Slides in an automatic stainer are rinsed in tanks with running water, fed from below. Depths are from the rim.

- Flow 1 L/min. Water covers the slides, whose tops are at 18 mm, and overflows only at the back.
- Deck: surface at 28 mm, opening 145.2 × 65.2 mm. At the back it widens to 76 mm across, reaching 41.5 mm behind the centre, over a trough.
- Nozzle at the centre: 12 mm across, tip at 111 mm, with a 9 × 2 mm O-ring in a 9 mm groove at 117 mm. A 16 mm shoulder starts at 126 mm.
- Basket underside at 98 mm. Its hanger, an upright flat bar 2 mm thick, rests on both end walls at 6 mm.
- Taken off by hand with at most 25 N; can't be fitted backwards.
- Empties itself when the water stops.
- Water with traces of alcohol and stain.
- 1,000 a year.

Mainly water touches this tank, so polypropylene is enough, and 1,000 a year justify an injection mould. Walls are 2.5 mm with 1° draft.

A socket under the floor slips over the nozzle. Its 12.3 mm bore squeezes the O-ring from 2 to 1.65 mm, and a wider mouth leads it on. The tank is 109 mm deep, which leaves 8.5 mm under the basket.

The rear wall has a weir 60 mm wide, 12 mm below the rim and so 6 mm above the slides. Ribs beside it guide the overflow down through the deck. They fit only the deck's widened side, so the tank can't go in backwards.

The ears stand on feet 18 mm above the deck, and fingers get under them to pull against the O-ring. The pull is estimated at 22 N, still to be tested.

A hole in the floor, 2.2 mm wide at its lower end and 1.9 mm at the top, drains the tank in roughly seven minutes. Surface tension at the lower end can hold 4 × 0.072 N/m / 2.2 mm = 131 Pa, or 13 mm of water, so a hole through the 2.5 mm floor alone would leave up to about 11 mm in the tank. The hole therefore runs on down through a spout 14 mm long, level with the socket's end: the 16.5 mm of water in it outweighs the 13 mm. V-notches in the rim seat the hanger.

The part in build123d (millimetres):

```python
"""Wash tank."""

from build123d import *

RIM = 277
DECK = 249
TANK_L = 144
TANK_W = 64
TANK_WALL = 2.5
NOTCH = 6
NOTCH_FLAT = 1.1
WASH_H, WASH_GRIP, WASH_EAR, SOCKET_D, SOCKET_L, WEIR_W, WEIR_DROP = 109, 10, 6, 12.3, 14, 60, 12
X, Y, Z = Vector(1, 0, 0), Vector(0, 1, 0), Vector(0, 0, 1)
BOTH, CUT = (-1, 1), Mode.SUBTRACT


def prism(axis, outline, start, end):
    """An outline of (u, v) or (u, v, corner radius), extruded along X, Y or Z."""
    plane = Plane.YZ.offset(start) if axis == X else Plane.XZ.offset(-start) if axis == Y else Plane.XY.offset(start)
    with BuildPart() as body:
        with BuildSketch(plane) as sketch:
            Polygon(*[p[:2] for p in outline], align=None)
            for u, v, radius in (p for p in outline if len(p) == 3):
                fillet(sketch.vertices().sort_by_distance((u, v, 0))[0], radius)
        extrude(amount=end - start, dir=axis)
    return body.part


def turned(outline):
    """An outline of (diameter, z), revolved about Z."""
    with BuildPart() as body:
        with BuildSketch(Plane.XZ):
            Polygon(*[(d / 2, z) for d, z in outline], align=None)
        revolve(axis=Axis.Z)
    return body.part


def tank_shape(height, part, wall=0):
    """A tank's outside, or with wall its inside; z from the rim. The mould parts under the ears."""
    with BuildPart() as shape:
        with BuildSketch(Plane.XY.offset(part)) as waist:
            RectangleRounded(TANK_L - 2 * wall, TANK_W - 2 * wall, 7 - wall)
        extrude(waist.sketch, -part, taper=-1 if wall else 1)
        extrude(waist.sketch, height + part - wall, dir=-Z, taper=1)
    return shape.part


def notches(length):
    return prism(X, [(-NOTCH_FLAT, -NOTCH), (NOTCH_FLAT, -NOTCH), (NOTCH_FLAT + NOTCH, 0), (-NOTCH_FLAT - NOTCH, 0)], -length / 2, length / 2)


def tank(height, part, ear, room):
    with BuildPart() as body:
        add(tank_shape(height, part))
        with BuildSketch(Plane.XY.offset(part)):
            RectangleRounded(TANK_L + 2 * ear, 44, 3)
        extrude(amount=3, taper=1)
        add(room, mode=CUT)
        add(notches(TANK_L), mode=CUT)
    return body.part


def wash_room():
    return tank_shape(WASH_H, -WASH_GRIP, TANK_WALL)


def socket_bore():
    mouth = -WASH_H - SOCKET_L
    return turned([(0, mouth), (SOCKET_D + 1.4, mouth), (SOCKET_D, mouth + 2), (SOCKET_D, TANK_WALL - WASH_H), (0, TANK_WALL - WASH_H)])


def weir():
    half = WEIR_W / 2
    return prism(Y, [(-half, -WEIR_DROP, 2), (half, -WEIR_DROP, 2), (half + 1, 0), (-half - 1, 0)], 0, TANK_W / 2)


with BuildPart() as wash:
    add(tank(WASH_H, -WASH_GRIP, WASH_EAR, wash_room()))
    with BuildSketch(Plane.XY.offset(-WASH_GRIP)):  # the ears stand on feet, and fingers get under them
        with GridLocations(TANK_L + WASH_EAR - 2, 36, 2, 2):
            Rectangle(WASH_EAR + 1, 2)
    extrude(amount=RIM - DECK - WASH_GRIP, dir=-Z, taper=0.5)
    with BuildSketch(Plane.XY.offset(-WASH_H)):  # a spout: the water in it outweighs the surface tension at its end
        with Locations((-50, -20)):
            Circle(1.1 + TANK_WALL)
    extrude(amount=SOCKET_L, dir=-Z, taper=1)
    with BuildSketch(Plane.XY.offset(-WASH_H - SOCKET_L)):  # it drains here when the water has stopped
        with Locations((-50, -20)):
            Circle(1.1)
    extrude(amount=SOCKET_L + TANK_WALL, taper=0.5, mode=CUT)
    with BuildSketch(Plane.XY.offset(-WASH_H)):
        Circle(SOCKET_D / 2 + TANK_WALL)
    extrude(amount=SOCKET_L, dir=-Z, taper=1)
    add(socket_bore(), mode=CUT)
    with BuildSketch(Plane.XY.offset(-WASH_GRIP)) as ribs:  # they lead the overflow, and let the tank in one way only
        with Locations(*[(s * (WEIR_W / 2 + 3), TANK_W / 2 + 2.25) for s in BOTH]):
            Rectangle(2.4, 8.5)
    for way, length in ((Z, 6), (-Z, 40)):
        extrude(ribs.sketch, length, dir=way, taper=0.5)
    add(weir(), mode=CUT)

result = wash.part
```
